Behind a motor's stator core, coils must be kept off the iron and three long link wires must be led past other coils without touching them or the rotor. Heights run rearward from the core's rear face. The core is 12 mm long, with twelve 3.6 mm teeth and slots from 16.3 to 25.8 mm radius that open 2.4 mm wide; half their length belongs to a piece from the front. Coils of 0.5 mm enamelled wire start at 17.7 mm radius and stand up to 3.2 mm high. Each link, of the same wire, spans five tooth pitches. The spinning cup's floor lies at 6 mm, and its wall at 28 mm radius. A fixed tube of 13 mm radius ends at 1.5 mm. Plastic here must be V-0, and 300,000 pieces are needed yearly.

The links are the hard part: three live wires crossing coils, with a spinning steel floor 6 mm away. I give the piece an inner guide wall, 4.6 mm high and 15.7 mm in outer radius, round which the links are drawn tight. That leaves 1.4 mm to the rotor.

At every tooth a hook, 2.4 mm wide, reaches 1.2 mm out from the wall. Its underside lies at 3.6 mm, with room below for three wires one above another. The plate has an opening under each hook, so the mould's core can rise through it and form the underside. A simple two-plate mould is then enough, without slides.

Glass-filled V-0 PBT suits the thin sections. Slot liners 5.8 mm deep stop just short of mid-core. Outer cheeks 4 mm high keep the coils in, and the plate's edges are chamfered 0.5 mm for the wire.

The part in build123d (millimetres):

```python
"""Rear insulator. Its collar is a guide wall: the long link wires are drawn tight round it, under a hook at each tooth."""

import math
from build123d import *

TEETH = 12
STATOR_D = 56
TOOTH_W = 3.6
YOKE_R = 16.3
SHOE_R = 25.8
SLOT_OPENING = 2.4
SLOT_CORNER = 0.5
PLATE_T = 1
PLATE_ID = 28.4
PLATE_OD = 54.8
PLATE_CHAMFER = 0.5
LINER_T = 1.2  # from the iron, with the play
LINER_DEPTH = 5.8
LINER_PLAY = 0.1
GUIDE_R = 15.2  # the rear wall that the long link wires are drawn round
GUIDE_H = 4.6
HOOK_L = 1.2
HOOK_W = 2.4
HOOK_T = 1
CHEEK_R = 26.05
CHEEK_H = 4
WALL_T = 1
MOULD_DRAFT = 0.6
MOULD_FILLET = 0.3
TOOTH_PITCH = 360 / TEETH
LEFT = (Align.MIN, Align.CENTER)


def tan(degrees):
    return math.tan(math.radians(degrees))


def slot_side(inset, opening):
    """A slot lies about +x. Corners of its upper half, set in from the iron: root, tooth root, under the shoe, and at the opening."""
    half = math.radians(TOOTH_PITCH / 2)
    along, across = Vector(math.cos(half), math.sin(half)), Vector(math.sin(half), -math.cos(half))
    root, shoe, flank = YOKE_R + inset, SHOE_R - inset, TOOTH_W / 2 + inset
    corners = [along * root + across * flank, along * shoe + across * flank]
    return [(root / math.cos(half), 0), *((p.X, p.Y) for p in corners), ((shoe - opening / 2 * math.sin(half)) / math.cos(half), opening / 2)]


def slot_sketch(inset, opening, corner, through=True):
    """One slot; through: with its opening, out past the stator's rim."""
    side = slot_side(inset, opening) + [(STATOR_D / 2 + 1, opening / 2)] * through
    with BuildSketch() as slot:
        Polygon(*[(x, -y) for x, y in side[1:]], *side[:0:-1], side[0], align=None)
        fillet([v for v in slot.vertices() if any(math.dist((v.X, abs(v.Y)), p) < 0.01 for p in side[1:3])], corner)
    return slot.sketch


def insulator_form(collar_r, collar_h):
    """The plate lies on the stack at z = 0; the liners reach down into the slots, collar and cheeks hold the coils."""
    slope = tan(MOULD_DRAFT)
    lean, top = LINER_DEPTH * slope, CHEEK_H + 1
    with BuildPart() as liner:
        loft([slot_sketch(LINER_PLAY, SLOT_OPENING, SLOT_CORNER, False), Pos(0, 0, -LINER_DEPTH) * slot_sketch(LINER_PLAY + lean, SLOT_OPENING, SLOT_CORNER, False)])
    with BuildPart() as window:
        levels = ((-LINER_DEPTH, lean), (0, 0), (top, top * slope))
        loft([Pos(0, 0, z) * slot_sketch(LINER_T - wider, SLOT_OPENING + 0.2 + 2 * wider, SLOT_CORNER / 2) for z, wider in levels], ruled=True)
    with BuildPart() as edge_break:  # where the wire turns over the tooth
        with BuildSketch(Plane.YZ.offset(YOKE_R + LINER_T)):
            flank = TOOTH_W / 2 + LINER_T
            with Locations((flank, PLATE_T), (-flank, PLATE_T)):
                RegularPolygon(PLATE_CHAMFER, 4)
        extrude(amount=SHOE_R - YOKE_R - 2 * LINER_T)
    with BuildPart() as insulator:
        with BuildSketch(Plane.XZ) as section:
            Polygon((PLATE_ID / 2, 0), (PLATE_OD / 2, 0), (PLATE_OD / 2 - PLATE_T * slope, PLATE_T), (PLATE_ID / 2 + PLATE_T * slope, PLATE_T), align=None)
            for r, height in ((collar_r, collar_h), (CHEEK_R, CHEEK_H)):
                with Locations((r, 0)):
                    Trapezoid(WALL_T, height, 90 - MOULD_DRAFT, align=(Align.CENTER, Align.MIN))
            fillet([v for v in section.vertices() if v.Y > 0.1 and PLATE_ID / 2 + MOULD_FILLET < v.X < PLATE_OD / 2 - MOULD_FILLET], MOULD_FILLET)
        revolve()
        with PolarLocations(0, TEETH, TOOTH_PITCH / 2):
            add(liner.part)
            add(window.part, mode=Mode.SUBTRACT)
        with PolarLocations(0, TEETH):
            add(edge_break.part, mode=Mode.SUBTRACT)
    return insulator.part


def hook_window():
    """The room under a hook on +x, through the plate: the core rises through it to form the hook's underside."""
    with BuildPart() as window:
        with BuildSketch(Plane.XY.offset(GUIDE_H - HOOK_T)):
            with Locations((GUIDE_R + WALL_T / 2 - 0.15, 0)):
                Rectangle(HOOK_L + 0.25, HOOK_W + 0.2, align=LEFT)
        extrude(amount=HOOK_T - GUIDE_H, taper=-MOULD_DRAFT)
    return window.part


with BuildPart() as insulator:
    add(insulator_form(GUIDE_R, GUIDE_H))
    with BuildSketch(Plane.XY.offset(GUIDE_H - HOOK_T)):
        with PolarLocations(GUIDE_R, TEETH):
            Rectangle(WALL_T / 2 + HOOK_L, HOOK_W, align=LEFT)
    extrude(amount=HOOK_T, taper=MOULD_DRAFT)
    with PolarLocations(0, TEETH):
        add(hook_window(), mode=Mode.SUBTRACT)

result = insulator.part
```
